- Holds the bearings of an acetal track wheel that runs free on a fixed axle; 300 a year.
- Datum: the wheel's inner web face, depth measured into the wheel.
- Wheel: 49 bore, 32.5 deep; four M4 threads on a 59 circle.
- Bearings: two sealed 6004 (20 × 42 × 12), side by side from depth 5 to 29. The wheel and the outer rings turn.
- Axle: 26 across up to depth 5; a 26 washer clamps the inner rings at depth 29.
- Behind the face, 15 mm are free.
- Load: up to 760 N radially from the belt, at the drive's peak.
- Air from 5 to 45 °C, with water and grit. The bearings must stay tight throughout.

A turning outer ring creeps unless it is tight, and acetal can't keep it tight. From 20 to 45 °C a 42 mm acetal bore grows about 0.10 more than the steel ring. In aluminium the difference is only 0.013, so a 6061 hub bored 0.02 under a full 42 ring keeps 0.007 of its grip. That doesn't do for every ring: a 6004 may be up to 0.011 under 42, and at 45 °C such a ring is 0.004 loose in the 41.98 bore. The press fit alone therefore misses the brief, so both outer rings are also set in bearing retaining compound, which fills gaps of up to 0.1, as they are pressed in. It goes on thinly, clear of the seals. A worn bearing then needs heat to come out, so the hub is first unscrewed from the acetal wheel.

The hub is turned from bar. A 48.97 spigot slips into the wheel, and a 68 mm flange, 3.5 thick, takes the four M4 screws.

The bearings go in from the flange side against a shoulder with a 35 bore, which leaves the 26 washer free. A circlip in a 44.5 groove holds them from behind. The wall is 3.5 at the seat and still 2.2 at the groove. The spigot ends 0.2 short of the wheel's bore floor, so the flange seats first.

The model, in CadQuery:

```python
"""Idler hub. The wheel's inner web face, depth 0 in the brief, lies at z = -27, and z runs into the wheel."""

import cadquery as cq

CLEAR = {3: 3.4, 4: 4.5, 5: 5.5, 6: 6.6, 8: 8.5, 10: 10.5, 16: 16.5, 22: 22.5}
WHEEL_BEARING = (20, 27, 42, 12)
SLIP = 0.03
RING_TIGHT = 0.02  # both outer rings are also set in retaining compound, as the smallest would come loose at 45 °C
HUB_SEAT = WHEEL_BEARING[2] - RING_TIGHT
IDLER_IN = -27
IDLER_SEAT = 2
IDLER_HOLES = 8
IDLER_PHASE = 37
DISH_FLOOR = 5.5
HUB_OUTSIDE = 49
HUB_SHOULDER = 35
HUB_FLANGE = 68
HUB_FLANGE_T = 3.5
HUB_PCD = 59
CIRCLIP_D = 44.5
CIRCLIP_GROOVE = 1.85
IDLER_BACK = IDLER_SEAT - 2 * WHEEL_BEARING[3]

HUB_BACK, HUB_END = IDLER_IN - HUB_FLANGE_T, DISH_FLOOR - 0.2

back = cq.Workplane("XY", origin=(0, 0, HUB_BACK))

flange = back.circle(HUB_FLANGE / 2).extrude(HUB_FLANGE_T).edges("%CIRCLE").chamfer(0.5)
spigot = (
    back.circle((HUB_OUTSIDE - SLIP) / 2)
    .extrude(HUB_END - HUB_BACK)
    .faces(">Z")
    .edges()
    .chamfer(0.8)
)
shoulder = back.circle(HUB_SHOULDER / 2).extrude(HUB_END - HUB_BACK)
seat = back.circle(HUB_SEAT / 2).extrude(IDLER_SEAT - HUB_BACK)
groove = cq.Workplane("XY", origin=(0, 0, IDLER_BACK)).circle(CIRCLIP_D / 2).extrude(-CIRCLIP_GROOVE)
screws = (
    back.polarArray(HUB_PCD / 2, IDLER_PHASE + 180 / IDLER_HOLES, 360, 4)
    .circle(CLEAR[4] / 2)
    .extrude(HUB_FLANGE_T)
)

result = (
    flange.union(spigot)
    .cut(shoulder)
    .cut(seat)
    .faces("<Z")
    .edges(cq.selectors.RadiusNthSelector(0))
    .chamfer(0.8)
    .cut(groove)
    .cut(screws)
)
```
